We need the small gear that turns the robot's wrist, one for each arm. All heights run along the servo's shaft from the underside of its ears.

It is driven by the servo's own cross horn, cut back by hand: two arms, 17 mm across, 4 wide and 2 thick, with their top face at 16.4, on a 9 mm hub. An M3 × 8 screw with a 5.6 mm head goes into the shaft and holds horn and gear.

The mating gear has 20 teeth of module 1.25 at 25 degrees, 0.3 mm thinned for backlash. Its axis is 19.4 mm away and its teeth lie between 18.7 and 30.7. At 31 there is a plastic floor with a 9.6 mm blind hole on your axis, down to 35.3, to steady the far end. The wrist gives 1.35 N m at stall. Keep your screw reachable from the far end.

Module and centre distance leave 11 teeth. At the usual 20 degrees so few would be undercut; at the 25 degrees given they keep a full root, and I round the gaps as well. The force is 1.35 / 0.0125 = 108 N. Over 12 mm of width that makes roughly 108 / (12 × 1.25 × 0.3) = 24 MPa at stall, which solid printed ABS should bear; a test must show it. The teeth keep their full thickness, as the mating gear gives the backlash.

A 20 mm disc at the servo's end holds a cross-shaped pocket for the horn, so the arms carry the torque and not the screw. The disc stops at 18.4, just clear of the big gear. A 2 mm web above the horn is clamped by the screw's head, which goes in through a 6.2 mm bore from the far end.

Beyond the teeth a 9 mm pin runs in the blind hole, so the gear isn't left hanging on the servo's shaft.

The part in CadQuery (millimetres):

```python
"""Wrist pinion. Its teeth are full: the gear's give all the backlash."""

import math
import cadquery as cq

PUSH = 0.15  # play a side of the horn in its pocket
CLEAR = {2.2: 2.5, 2.9: 3.4, 3.9: 4.5, 2.5: 2.9, 3: 3.4, 4: 4.5, 5: 5.5, 6: 6.6, 8: 8.5, 10: 11}  # clearance holes
STANDARD = dict(screw=(3, 8), hub=9, horn=16.4, arms=(17, 4, 2))
HORN_T = 2
HORN_D = 20
HORN_SEAT = STANDARD["horn"] + HORN_T  # of the standard servo's screw
WRIST_END = -268
WRIST_MODULE = 1.25
WRIST_PINION = 11
WRIST_ANGLE = 25
WRIST_SERVO_Z = -231
WRIST_PIN = 9
WRIST_PIN_L = 4
WRIST_PLATE = 6
FAR = 400


def sin(degrees):
    return math.sin(math.radians(degrees))


def cos(degrees):
    return math.cos(math.radians(degrees))


def gear(module, teeth, level, height, addendum=1.0, dedendum=1.25, angle=20):
    """Involute teeth; one points along +x."""
    pitch = module * teeth / 2
    base, root, tip = pitch * cos(angle), pitch - dedendum * module, pitch + addendum * module
    involute = lambda r: math.tan(math.acos(min(base / r, 1))) - math.acos(min(base / r, 1))
    half = lambda r: math.degrees(math.pi * module / 2 / (2 * pitch) + involute(pitch) - involute(r))
    point = lambda r, a: (r * cos(a), r * sin(a))
    foot = max(base, root + 0.4 * module)
    middle = (foot + tip) / 2
    outline = cq.Workplane("XY", origin=(0, 0, level)).moveTo(*point(foot, -half(foot)))
    for k in range(teeth):
        mid, following = 360 * k / teeth, 360 * (k + 1) / teeth
        outline = (
            outline.threePointArc(point(middle, mid - half(middle)), point(tip, mid - half(tip)))
            .lineTo(*point(tip, mid + half(tip)))
            .threePointArc(point(middle, mid + half(middle)), point(foot, mid + half(foot)))
            .threePointArc(point(root, (mid + following) / 2), point(foot, following - half(foot)))
        )
    return outline.close().extrude(height)


def horn_pocket(servo, screw_room):
    """A hub's pocket for the servo's cross horn, and the holes for the screw that holds both on the spline."""
    long, wide, _ = servo["arms"]
    long, wide = long + 2 * PUSH, wide + 2 * PUSH
    seat = servo["horn"] + HORN_T
    return (
        cq.Workplane("XY")
        .circle(servo["hub"] / 2 + PUSH)
        .extrude(servo["horn"])
        .union(cq.Workplane("XY").rect(long, wide).extrude(servo["horn"]))
        .union(cq.Workplane("XY").rect(wide, long).extrude(servo["horn"]))
        .union(cq.Workplane("XY").circle(CLEAR[servo["screw"][0]] / 2).extrude(FAR))
        .union(cq.Workplane("XY", origin=(0, 0, seat)).circle(screw_room / 2).extrude(FAR - seat))
    )


r, plate = WRIST_PIN / 2, WRIST_SERVO_Z - WRIST_END - WRIST_PLATE
low, end = STANDARD["horn"] - STANDARD["arms"][2], plate + WRIST_PIN_L
pinion = (
    cq.Workplane("XZ")
    .polyline([(0, low), (HORN_D / 2, low), (HORN_D / 2, HORN_SEAT), (r, HORN_SEAT), (r, end - 0.4), (r - 0.4, end), (0, end)])
    .close()
    .revolve(360, (0, 0), (0, 1))
    .union(gear(WRIST_MODULE, WRIST_PINION, HORN_SEAT, plate - 0.4 - HORN_SEAT, addendum=0.9, dedendum=1.2, angle=WRIST_ANGLE))
    .cut(horn_pocket(STANDARD, 6.2))
)

result = pinion
```
